A cast cover over a motor in a robot's forearm must be sealed against dust and splashes where its rim lies on a flat face, with 1 mm between the two. The rim is about 4 mm wide, with bosses 15 mm across round the screws, and no metal holds it off the face. Measured back from the upright wall at the cover's open front end, the cover is 67 mm to each side of the middle at 22.5 mm, 70 from 72.5 to 137.5, 60 at 166.5, 39 at 182.5, and ends at 192.5; the hatch below it is 38 mm to each side at 6.5 mm, 54 from 47.5 to 142.5, and ends at 166.5 with 30. M4 screws pass through at 11.5 mm (61 to each side), at 89.5 (65 to each side) and at 176.5 in the middle, a separate strip seals the arch above the wall's foot, and 2,000 sets are used a year.

Soft foam takes up the last unevenness of the cover's milled rim at a low screw force. I use 1.5 mm, which the 1 mm gap squeezes by a third, and cut it with a steel-rule die, a cheap tool for a flat shape.

The gasket is a horseshoe, open at the wall, and lies between the cover's edge and the hatch; along the sides that leaves a band about 14 mm wide. The rim presses on only 2 to 3 mm of it; the rest keeps the soft strip in shape. Its two ends are 0.3 mm too long, so that they press into the wall and leave no gap under the arch's strip.

Foam alone wouldn't hold the 1 mm gap. An M4 screw tightened to only 1 N m pulls with about 1,250 N, which would crush the foam flat under its boss. So each set comes with five steel rings 4.3 x 8 x 1 mm, one round each screw between cover and face, and the gasket's openings are 8.5 mm wide (GASKET_HOLE) to take them.

The four side screws stand only about 4 mm from the outer edge. An 8.5 mm hole there would break through it, so I cut slots that open outward. Their inner ends are round, as square corners of that width would leave only 1.4 mm of foam under the bosses. About 5 mm of unbroken foam remains inside the side screws, 3 mm of it under the bosses. The rear screw has room around it and gets a closed 8.5 mm hole, which leaves nearly 4 mm of foam toward the hatch.

The model of the gasket, in CadQuery, without the rings:

```python
"""Motor cover gasket. X runs forward: the upright wall stands at x = 632.5 (BRIDGE), and the flat face lies at z = 102 (SEAM)."""

import math
import cadquery as cq

SEAM = 102
FOAM = 1.5
BRIDGE = 632.5
MOTOR_COVER_SCREWS = [(456, 0), (543, -65), (543, 65), (621, -61), (621, 61)]


def both_sides(half):
    return [*half, *[(x, -y) for x, y in half[::-1]]]


GASKET_HOLE, GASKET_BUTT = 8.5, 0.3  # for the steel ring, 4.3 x 8 x 1, round each M4 screw; how far a flat gasket's ends press into the wall under the arch gasket
MOTOR_GASKET_END = BRIDGE + GASKET_BUTT
MOTOR_GASKET = ([(MOTOR_GASKET_END, 64), (560, 69), (495, 69), (480, 66), (466, 59), (456, 49), (446, 29), (441, 9)],
                [(MOTOR_GASKET_END, 51), (560, 55), (495, 56), (478, 50), (466, 32), (464, 9)])


def gasket_flat(edges, screws):
    """A horseshoe between an outer and an inner edge, notched for the screws in the cover's rim, and pierced for one that stands inside it."""
    outer, inner = map(both_sides, edges)
    plane = cq.Workplane("XY", origin=(0, 0, SEAM))
    length = 30 + GASKET_HOLE / 2
    shift = 30 - length / 2
    notches = (
        cq.Sketch()
        .push([(x, y + math.copysign(shift, y)) for x, y in screws if y])
        .rect(GASKET_HOLE, length)
        .reset()
        .vertices()
        .fillet(GASKET_HOLE / 2 - 0.01)
    )
    return (
        plane.polyline(outer + inner[::-1])
        .close()
        .pushPoints([(x, y) for x, y in screws if not y])
        .circle(GASKET_HOLE / 2)
        .extrude(FOAM)
        .cut(cq.Workplane("XY", origin=(0, 0, SEAM)).placeSketch(notches).extrude(FOAM))
    )


result = gasket_flat(MOTOR_GASKET, MOTOR_COVER_SCREWS)
```
